This part is the output of a joint drive in a walking show robot: it gathers the torque of three planet gears and hands it to the next link. 720 are needed a year.

Depths count inward from the face that meets the link.
- Planets: three 4 mm steel pins on a 14.25 mm radius; they also stand out of the face to locate the link.
- Link: three M4 screws on the same radius, each 30° round from a pin.
- Main bearing: 40 mm bore, 5 mm wide, from 10.5 to 15.5 mm deep.
- Sun gear's bearing: 9 mm outside, 4 mm wide, from 11 to 15 mm deep, on the axis.
- A cap behind the planets is held by three M3 screws on a 17 mm radius. Its legs land on this part's inner end, flush with the main bearing's inner ring, and keep the ring from coming off; they don't clamp it.
- Retaining compound holds both bearings; it fills 0.02 mm of play in each seat.
- The housing's lip, round this part from 5.5 to 10 mm deep, has a 43.4 mm bore; lint must stay out.
- Torque: 8 N m lasting, 23.7 N m peak, both ways.

At peak each pin carries 23.7 / (3 × 0.01425) = 554 N, so the pins need a long, firm seat. They run through the full 15.5 mm, in 3.98 mm bores that grip them. Strong, light 7075-T6 suits a part that rides on every joint.

It is a turned piece, so both bearing seats and the face share one axis. The 43 mm nose leaves 0.2 mm inside the housing's lip, so it doesn't rub. Bare, this gap doesn't keep lint out, as the fibres are only some 0.02 mm thick, so it is packed with grease when the drive is built, once the retaining compound has set. Behind the nose the step to 39.98 mm is the main bearing's shoulder.

An 18 mm bore lightens the middle, down to a 1.5 mm web that backs the sun's bearing. The three sets of holes are 30° apart: pins, M4, then M3. Between each M3 thread and the bearing seat 1.5 mm of metal is left, as thin as the web.

CAD program (CadQuery, mm):

```python
"""Carrier. The face that meets the link lies at z = 7 and looks up; depths count down from it."""

import math
import cadquery as cq

SLIP = 0.02
TIGHT = 0.02
EDGE = 0.3
LEAD = 0.5
PITCH = {2.5: 0.45, 3: 0.5, 4: 0.7, 5: 0.8}
NOSE_Z = 7
NOSE_D = 43  # the gap to the housing's lip is packed with grease, against lint
OUTPUT_BEARING = (40, 44.6, 51, 5)
SUN_BEARING = (4, 5.6, 9, 4)
BEARING_Z = -3.5
GEAR_Z = -8.5
MODULE = 0.5
SUN = 18
PLANET = 39
ORBIT = MODULE * (SUN + PLANET) / 2
PIN_D = 4
CARRIER_BORE = 18
CARRIER_WEB = -2.5
CAP_THREAD = 10


def polar(radius, angle):
    return radius * math.cos(math.radians(angle)), radius * math.sin(math.radians(angle))


def ring_of(count, radius, start=0):
    return [polar(radius, start + 360 * k / count) for k in range(count)]


PIN_HOLES = ring_of(3, ORBIT)
OUTPUT_HOLES = ring_of(3, ORBIT, 30)
CAP_LEGS = ring_of(3, 17, 60)

SUN_SEAT = GEAR_Z + LEAD + SUN_BEARING[3]
CARRIER = [(CARRIER_BORE, NOSE_Z), (NOSE_D, NOSE_Z), (NOSE_D, BEARING_Z), (OUTPUT_BEARING[0] - SLIP, BEARING_Z), (OUTPUT_BEARING[0] - SLIP, GEAR_Z),
           (SUN_BEARING[2] + SLIP, GEAR_Z), (SUN_BEARING[2] + SLIP, SUN_SEAT), (7, SUN_SEAT), (7, CARRIER_WEB), (CARRIER_BORE, CARRIER_WEB)]

carrier = (
    cq.Workplane("XZ")
    .polyline([(d / 2, z) for d, z in CARRIER])
    .close()
    .revolve(360, (0, 0, 0), (0, 1, 0))
    .faces(">Z").edges().chamfer(LEAD)
    .faces("<Z").edges().chamfer(EDGE)
)

for places, d in ((PIN_HOLES, PIN_D - TIGHT), (OUTPUT_HOLES, 4), (CAP_LEGS, 3 - PITCH[3])):
    carrier = carrier.faces(">Z").workplane(origin=(0, 0, NOSE_Z)).pushPoints(places).hole(d)

cap_threads = cq.Workplane("XY", origin=(0, 0, GEAR_Z)).pushPoints(CAP_LEGS).circle(3 / 2).extrude(CAP_THREAD)

result = carrier.cut(cap_threads)
```
